- Job: hold the small lens in front of a toy microscope's upper lamp, and keep light from spilling sideways.
- Lens: Ø12.3 mm, with a flat rim 1.2 mm thick. On one side the rim is cut off straight, 5.65 mm from the axis, to keep the gate's scar clear of the seat. Its dome, Ø9.1 at the foot and 1.1 mm high, faces the specimen.
- Behind the lens stands the arm's lamp boss: a spigot of Ø12.3, 2.1 mm long, on a shoulder of Ø15.5. The spigot's end backs the lens.
- The hood should run flush into the shoulder, and the dome must not stand out where fingers can scratch it.
- No load but fingers; indoor use.
- 100,000 a year.

A plain ring does all of this, moulded in black ABS so that the wall doesn't glow.

One bore of Ø12.5 takes both lens and spigot with 0.2 mm of play. It is 3.3 mm deep: 1.2 for the lens rim and 2.1 for the spigot. The lens is thus shut in between the hood's lip and the boss, and only the hood needs bonding.

The lip is 1.2 mm thick with a Ø10 mouth, which clears the Ø9.1 dome and still covers more than 1 mm of the flat rim, or 0.65 mm where the rim is cut off at the gate. The dome ends 0.1 mm behind the front face.

Outside, the ring tapers from Ø15.5 at the shoulder to Ø15.1 in front. That is its draft, as the mould parts at the wide end. The front edge is rounded by 0.8 mm.

The part in FreeCAD (millimetres):

```python
"""Lamp hood."""

from math import radians, tan

import FreeCAD as App
import Part
from FreeCAD import Vector

DRAFT = 0.6
HOOD_D, HOOD_MOUTH, HOOD_L = 15.5, 10, 4.5
LAMP_LENS_D = 12.5
LENS_RIM = 1.2


def slope(length, angle=DRAFT):
    return abs(length) * tan(radians(angle))


profile = Part.makePolygon([
    Vector(HOOD_MOUTH / 2, 0, LENS_RIM),
    Vector(HOOD_MOUTH / 2 + 0.3, 0, 0),
    Vector(HOOD_D / 2 - 0.2, 0, 0),
    Vector(HOOD_D / 2, 0, HOOD_L),
    Vector(LAMP_LENS_D / 2 + slope(HOOD_L), 0, HOOD_L),
    Vector(LAMP_LENS_D / 2, 0, LENS_RIM),
    Vector(HOOD_MOUTH / 2, 0, LENS_RIM),
])
hood = Part.Face(profile).revolve(Vector(0, 0, 0), Vector(0, 0, 1), 360)

bottom_edges = [
    e for e in hood.Edges
    if isinstance(e.Curve, Part.Circle) and abs(e.Curve.Center.z) < 1e-6
]
outer_edge = max(bottom_edges, key=lambda e: e.Curve.Radius)
hood = hood.makeFillet(0.8, [outer_edge])

result = hood
Part.show(result)
```
